On the concrete wall of a car wash bay, a swinging boom that carries hoses turns in two pillow blocks, one above the other. Design the part that fixes both blocks to the wall: their feet are 140 mm wide, 38 high and 15 thick, each with two M10 bolts 105 mm apart on 2 mm washers, and the upper bolt line lies 120 mm above the lower one. The boom hangs on them with up to 250 N m, which pulls the upper block away from the wall. The wall takes M16 wedge anchors with 30 mm washers, nothing can be reached behind the part once it is up, and it is splashed daily; 200 a year.

With no access from behind, the blocks need threads in the plate itself. Ten millimetres of S235 lets the M10 × 25 bolts engage by 8 mm and keeps their tips off the concrete.

The moment makes 250/0.12 = 2.1 kN at each block, outward at the upper one. I put four anchors in two rows, 60 mm below and 56 mm above the upper block's bolt line, so the pull lands between them. The rows also fall clear of both feet, which leaves room for washers and a socket. Anchors 130 mm apart and feet 140 wide settle the plate at 180 × 230 mm.

Outline and 18 mm anchor holes are laser-cut, the plate is galvanised, and the four M10 holes are tapped last, in a jig, so that zinc can't fill them. It needs no fold and no weld.

The model, in FreeCAD:

```python
"""Jib plate, which holds the boom's two pillow blocks.

Its back, on the wall, is z = 0, and y points up. The origin is the middle of the plate, 31 mm below the upper bolt line.
JIB_PLATE_Z, JIB_ANCHORS and JIB_BEARINGS are heights over the floor; each bolt line lies UNIT_MID above its bearing's height.
"""

import FreeCAD as App
import Part
from FreeCAD import Vector

THICK = 10
ANCHOR_PITCH = (130, 200)
UNIT_MID = 16
PILLOW_PITCH = 105
JIB_PLATE, JIB_PLATE_Z, JIB_ANCHORS, JIB_BEARINGS = (180, 230), 3265, (3236, 3352), (3160, 3280)
BOTH = (1, -1)


def drill(part, spots, d):
    """Cuts through holes of diameter d from the part."""
    tools = [Part.makeCylinder(d / 2, THICK + 2, Vector(x, y, -1)) for x, y in spots]
    return part.cut(tools)


JIB_PLATE_HOLES = [(s * PILLOW_PITCH / 2, z + UNIT_MID - JIB_PLATE_Z) for z in JIB_BEARINGS for s in BOTH]
JIB_ANCHOR_SPOTS = [(s * ANCHOR_PITCH[0] / 2, z - JIB_PLATE_Z) for z in JIB_ANCHORS for s in BOTH]

width, height = JIB_PLATE
plate = Part.makeBox(width, height, THICK, Vector(-width / 2, -height / 2, 0))
plate = plate.makeFillet(12, [e for e in plate.Edges if e.BoundBox.ZLength > THICK / 2])
plate = drill(plate, JIB_ANCHOR_SPOTS, 18)
plate = drill(plate, JIB_PLATE_HOLES, 10)  # M10 thread at its major diameter

result = plate
Part.show(result)
```
